- Braces a slender post, which guides a small cable chain, against the plate of a moving carriage.
- The post is a 30 x 50 tube, 2,080 tall, fixed at its foot. Its 30 side faces the plate, 79 away.
- The carriage plate ends 523 above the post's foot.
- Post, chain and cables weigh about 10 kg. The carriage can start or stop at 8.5 m/s², along the post's 30 side.
- Nothing else occupies the gap at this height.
- Indoors, 40 a year.

The higher the tie, the less the post whips, so it sits just under the plate's upper edge, 508 above the post's foot. There the inertia of 10 kg, 85 N at mid height, becomes 85 x (3 x 1,040 - 508) / (2 x 508) = 219 N across the tie, as the post's foot is fixed and the tie hardly gives.

A flat bar of 30 x 10 in S235 bridges the gap. It lies flat, with its 30 width along the direction of travel, so it resists on its stiff edge: 219 N x 79 mm gives about 11.5 MPa. The width also equals the post's side.

The piece is a single saw cut, 79 long, with no holes, and is welded at both ends. Screws would need drilled holes in three parts to carry a load this small.

The model, in CadQuery:

```python
"""Chain tie."""

import cadquery as cq

ARM_FRONT = -440
STRIP_T = 12
GUIDE_35 = (34, 29, 55, 70, 112, 50, 12)
MAST_Y = -800
MAST = (220, 220, 5)
MAST_FRONT = MAST_Y - MAST[1] / 2
DUCT = (50, 50, 3)
DUCT_RADIUS = 130
CHAIN_STAND = (30, 50, 4)
CHAIN_TIE = (10, 30)
CARRIAGE = (640, 730, 15)
SEAT_DEPTH = 1
CARRIAGE_BACK = ARM_FRONT - STRIP_T - GUIDE_35[2] + SEAT_DEPTH
CARRIAGE_FRONT = CARRIAGE_BACK - CARRIAGE[2]

DUCT_Y = MAST_FRONT + DUCT[1] / 2
LIFT_CHAIN_Y = DUCT_Y + 2 * DUCT_RADIUS
CHAIN_TIE_LENGTH = CARRIAGE_FRONT - LIFT_CHAIN_Y - CHAIN_STAND[1] / 2

result = cq.Workplane("ZX").rect(*CHAIN_TIE).extrude(CHAIN_TIE_LENGTH / 2, both=True)
```
